Ten power capacitors stand on a steel shelf low in a cabinet. We need the support under each end of that shelf, 240 a year in all.

The shelf's underside is 146 mm above the cabinet floor, and the shelf is 310 mm from front to back. Two M6 screws, 260 mm apart, hold each end from above, on a line 12 mm in from the shelf's end. A hand reaches under the shelf for the cans' nuts, but nobody should have to hold a nut under these screws.

The capacitors weigh up to 25 kg and the shelf 5 kg. The large cans stand toward one end, which takes 60% of them: (15 + 2.5) × 9.81 = 172 N.

From the line of screws there are 48 mm free outward, up to a wall's flange, and 52 mm inward, where the nuts under the cans begin. The floor is 2 mm sheet. The cans' cases are earthed through the shelf, its screws and this support. The air inside may reach 55 °C.

A C section does the job with two bends: a foot on the floor, an upright web, and a top flange under the shelf. It is laser cut from 2 mm DC01, folded on the brake, welded to the floor and powder coated with the cabinet.

The web is on the outside and the flanges point inward, so the space toward the cans' nuts stays open. The foot runs from 20 mm outside the line of screws to 14 mm inside it. The load comes down within the foot and doesn't tip the bearer.

It is 146 mm high and 290 mm long, 15 mm past each screw. Two 8.7 mm holes in the top flange take M6 clinch nuts, pressed in before welding, so the shelf is screwed down from above. Their threads must be plugged while the powder goes on: the coat parts shelf and flange, and only the screws in bare threads earth the shelf and its cans.

The top flange bends about the web, 19 mm from the screws: 172 × 19 = 3270 N mm on a section of 290 × 2 mm, about 17 MPa.

The model, in FreeCAD:

```python
"""Shelf bearer."""

import FreeCAD as App
import Part
from FreeCAD import Vector

SHEET = 2
FOOT_T = 5
CHANNEL_H = 75
SHELL_Z = FOOT_T + CHANNEL_H
FLOOR_Z = SHELL_Z + SHEET
SHELF_Z = 230
SHELF_BOLTS, BEARER_L = (776, 260), 290
CLINCH_HOLE = 8.7


def about(size, middle=0):
    return middle - size / 2, middle + size / 2


def rounded_block(x, z, width, depth, r):
    """A block along the bearer, with its two long edges at the low x side rounded."""
    block = Part.makeBox(width, BEARER_L, depth, Vector(x, -BEARER_L / 2, z))
    edges = [e for e in block.Edges
             if abs(e.CenterOfMass.x - x) < 1e-6 and abs(e.CenterOfMass.y) < 1e-6]
    return block.makeFillet(r, edges)


height = SHELF_Z - SHEET - FLOOR_Z

# square folds; the inside radius is SHEET
outside = rounded_block(-20, 0, 34, height, 2 * SHEET)
inside = rounded_block(-20 + SHEET, SHEET, 34, height - 2 * SHEET, SHEET)
bearer = outside.cut(inside)

for y in about(SHELF_BOLTS[1]):
    bearer = bearer.cut(Part.makeCylinder(CLINCH_HOLE / 2, 2 * SHEET, Vector(0, y, height - 1.5 * SHEET)))

result = bearer
Part.show(result)
```
